This intermediate shaft sits in the gearbox of a robot's main axis. It takes torque from a large wheel and passes it on through a small pinion. Positions run along the shaft from the outer face of the first bearing.

- Bearings: two tapered rollers 30 x 62 x 25, at 0 to 25 and 98 to 123 mm. Their inner rings are pressed on.
- Input wheel: 40 mm bore with a 10 mm keyway, at 25 to 50 mm; 81 teeth, module 2.5. It can be warmed for fitting.
- Output wheel: 72 teeth, module 4, 25° pressure angle, shift -0.3, at 52 to 94 mm, 170 mm centres. Ratio 72:13.
- Peak torque 903 N m, both ways.
- Oil bath; tooth flanks aren't ground.
- The shaft may not project past the bearings.
- Needed: 1,800 a year.

Thirteen teeth of module 4 have a root circle of only 44.4 mm, too small to bore for a 40 mm shaft. So I hob the pinion on the shaft itself, in case-hardened 16MnCr5, with a shift of +0.3. It is 46 mm wide and covers the 42 mm wheel with 2 mm to spare at each end.

A key alone can't carry 903 N m here: that is 45 kN on a few millimetres of flank. The wheel seat is therefore ground 0.09 mm over its bore. The shrink fit gives about 220 MPa and holds roughly 1,400 N m at a friction of 0.12. Warming the wheel isn't enough to fit it: above about 180 °C its case-hardened teeth soften, and there the bore has grown by only 0.07 mm. So the shaft is also chilled in liquid nitrogen, which takes about another 0.07 mm off the seat. The key seat, 10 mm wide and 5 mm deep, is a backup.

The pinion pushes with 38 kN, most of it on the near bearing. The 30 mm journal there sees about 123 MPa in bending. An inner corner left nearly sharp, at 0.2 mm, would raise that about fourfold, and a fatigue crack would start there. So both journals have a 0.8 mm radius at their shoulders, inside the bearings' 1 mm chamfer, which holds the peak to about 2.5 times, or 300 MPa. The wheel seat has 0.5 mm where it meets the pinion, inside the wheel's 0.6 mm chamfer. A 38 mm collar, 2 mm long, separates that bearing from the pinion, whose 62.4 mm tips would otherwise touch its outer ring. The collar's corner with the pinion has a 0.8 mm radius too; nothing sits against it there.

The model, in CadQuery:

```python
"""Second pinion shaft. The outer face of the first bearing, from which the brief counts, lies at z = 150."""

import math
import cadquery as cq

LEAD_IN = 0.6
SPUR_BACKLASH = 0.08  # of a mesh of module 4
SHRINK = 0.06  # a ground seat over a bore that is warmed to take it


def polar(radius, angle):
    return radius * math.cos(math.radians(angle)), radius * math.sin(math.radians(angle))


def journal(d):
    """A shaft under a bearing: m5."""
    return d + (0.01 if d < 20 else 0.02 if d < 50 else 0.03 if d < 100 else 0.04)


# the second pinion
MODULE, TEETH, SHIFT, PRESSURE = 4, 13, 0.3, 25
PINION_START, PINION_END = 200, 246
TIP = MODULE * (TEETH + 2 + 2 * SHIFT)

# the second shaft: the diameter of each step and the level where it ends
SHAFT_START = 151
SHAFT_STEPS = [(journal(30), 175), (40 + 1.5 * SHRINK, PINION_START), (TIP, PINION_END), (38, 248), (journal(30), 272)]
INNER_CORNERS = {175: 0.8, PINION_START: 0.5, PINION_END: 0.8, 248: 0.8}  # their radii, by level; they clear the chamfers of the bearings (1) and the wheel (0.6)

# the second key: DIN 6885, on the +x side
KEY_SHAFT, KEY_WIDTH, KEY_DEPTH, KEY_LENGTH, KEY_AT = 40, 10, 5, 22, 187.5


def contour(start, steps):
    points, z = [], start
    for diameter, end in steps:
        points += [(diameter / 2, z), (diameter / 2, end)]
        z = end
    return points


def circles(body, level):
    """The circular edges at a level, the smallest first."""
    return (
        body.edges("%CIRCLE")
        .filter(lambda edge: abs(edge.Center().z - level) < 1e-4)
        .sort(lambda edge: edge.radius())
    )


def turned(start, steps):
    """A turned piece, with a lead-in on every square outer corner."""
    levels = [start] + [end for _, end in steps]
    body = (
        cq.Workplane("XZ")
        .polyline([(0, levels[0]), *contour(start, steps), (0, levels[-1])])
        .close()
        .revolve(360, (0, 0, 0), (0, 1, 0))
    )
    for level in levels:
        body = circles(body, level)[-1].chamfer(LEAD_IN)
    return body


def pitch_gap():
    """Half the angle of the gap between two teeth on the pitch circle, in radians."""
    tooth = MODULE * (math.pi / 2 + 2 * SHIFT * math.tan(math.radians(PRESSURE))) - SPUR_BACKLASH / 2
    return (math.pi - tooth / MODULE) / TEETH


def half_gap(radius):
    """Half the angle of the gap between two involute teeth, at a radius."""
    pressure = math.radians(PRESSURE)
    here = math.acos(min(1, MODULE * TEETH / 2 * math.cos(pressure) / radius))
    return math.degrees(pitch_gap() - math.tan(pressure) + pressure + math.tan(here) - here)


def tooth_gap():
    """What the hob takes from the pinion's blank between two teeth, here on +x."""
    root, top = TIP / 2 - 2.25 * MODULE, TIP / 2 + 0.05 * MODULE
    foot = MODULE * TEETH / 2 * math.cos(math.radians(PRESSURE))  # the base circle

    def at(r, side):
        return polar(r, side * half_gap(r))

    def flank(side):
        return [at(foot + (top - foot) * (n / 6) ** 2, side) for n in range(7)]

    mouth = half_gap(top)
    return (
        cq.Workplane("XY", origin=(0, 0, PINION_START))
        .moveTo(*polar(top + 2, -mouth))
        .lineTo(*at(top, -1))
        .spline(flank(-1)[::-1])
        .lineTo(*at(root, -1))
        .lineTo(*at(root, 1))
        .lineTo(*at(foot, 1))
        .spline(flank(1))
        .lineTo(*polar(top + 2, mouth))
        .close()
        .extrude(PINION_END - PINION_START)
    )


shaft = turned(SHAFT_START, SHAFT_STEPS)
for level, radius in INNER_CORNERS.items():
    shaft = circles(shaft, level)[0].fillet(radius)
shaft = shaft.rotate((0, 0, 0), (0, 0, 1), 97)  # the seam lies in a tooth gap, clear of the keyseat

keyseat = (
    cq.Workplane("YZ", origin=(KEY_SHAFT / 2 - KEY_DEPTH, 0, KEY_AT))
    .slot2D(KEY_LENGTH, KEY_WIDTH, 90)
    .extrude(KEY_DEPTH + 1)
)
shaft = shaft.cut(keyseat)

# a tooth stands on +x
gap = tooth_gap()
for k in range(TEETH):
    shaft = shaft.cut(gap.rotate((0, 0, 0), (0, 0, 1), (k + 0.5) * 360 / TEETH))

result = shaft
```
